Three of these push buttons sit in a toaster's control panel, 19.5 mm apart, and pass a finger's press to small switches, so 450,000 are needed a year. Each works in a 15.6 x 10.1 mm round-ended opening in a panel 2.0 to 2.4 mm thick, with a 0.6 mm raised collar round it; the switch's 3.5 mm plunger ends 4.6 mm behind the panel's face, on the opening's centre, and needs 1.6 N over 0.25 mm. The button must not fall out of the panel, and a lamp behind one of them has to show through.

The lamp calls for a translucent plastic, so I mould the button in smoked polycarbonate. One shape serves all three places.

The cap is 15 x 9.5 mm, with 0.3 mm of play all round in its opening, and stands 2.5 mm proud of the panel face, 1.9 mm proud of the collar. Its sides taper 1.5° for the mould, and its front edge is rounded by 1 mm.

Behind the panel an 18.5 x 13 mm flange laps the opening by about 1.4 mm on every side, so the button cannot come out. It leaves 6.5 mm to the next button's flange. There is 0.6 to 1.0 mm between flange and panel, so the button may rattle slightly.

The cap is cored from behind to a 1.5 mm face, which limits sink marks and lets light through. A 2 mm post in the middle reaches exactly to the plunger, so the whole 0.25 mm of travel works the switch. At its root the post is 2.1 mm thick, more than the face it stands on, so a faint sink mark may show in the middle of the cap. If it does, a 1 mm bore up the post, as deep as the back of the face, thins its wall to about 0.5 mm and cures it.

The part in CadQuery (millimetres):

```python
"""Button. Of smoked plastic, so that the lamp behind the top one shines through."""

from math import radians, tan
import cadquery as cq

HALF_W = 74
STRIP_DEEP = 0.6
BUTTON = (15, 9.5)
CONTROL_X = -64.5
SWITCH_H = 4.3


def posts(plane, points, d, high, draft=0.6):
    """Cones that stand on the plane and are d across at their tips."""
    base_r = d / 2 + high * tan(radians(draft))
    return cq.Workplane(plane).pushPoints(points).circle(base_r).extrude(high, taper=draft)


STRIP_X = STRIP_DEEP - HALF_W  # the control strip's face

under = cq.Workplane("XY", origin=(0, 0, -4.2))

# flange and stem
flange = under.slot2D(BUTTON[0] + 3.5, BUTTON[1] + 3.5).extrude(1.2)
stem = (
    cq.Workplane("XY", origin=(0, 0, -3.0))
    .slot2D(*BUTTON)
    .extrude(5.5, taper=1.5)
    .faces(">Z")
    .edges()
    .fillet(1)
)
hollow = (
    cq.Workplane("XY", origin=(0, 0, -4.2))
    .slot2D(BUTTON[0] - 2.6, BUTTON[1] - 2.6)
    .extrude(5.2, taper=1.5)
)
post = posts(
    cq.Plane(origin=(0, 0, 1.5), xDir=(1, 0, 0), normal=(0, 0, -1)),
    [(0, 0)],
    2,
    1.5 + CONTROL_X - STRIP_X - SWITCH_H,
)

result = flange.union(stem).cut(hollow).union(post)
```
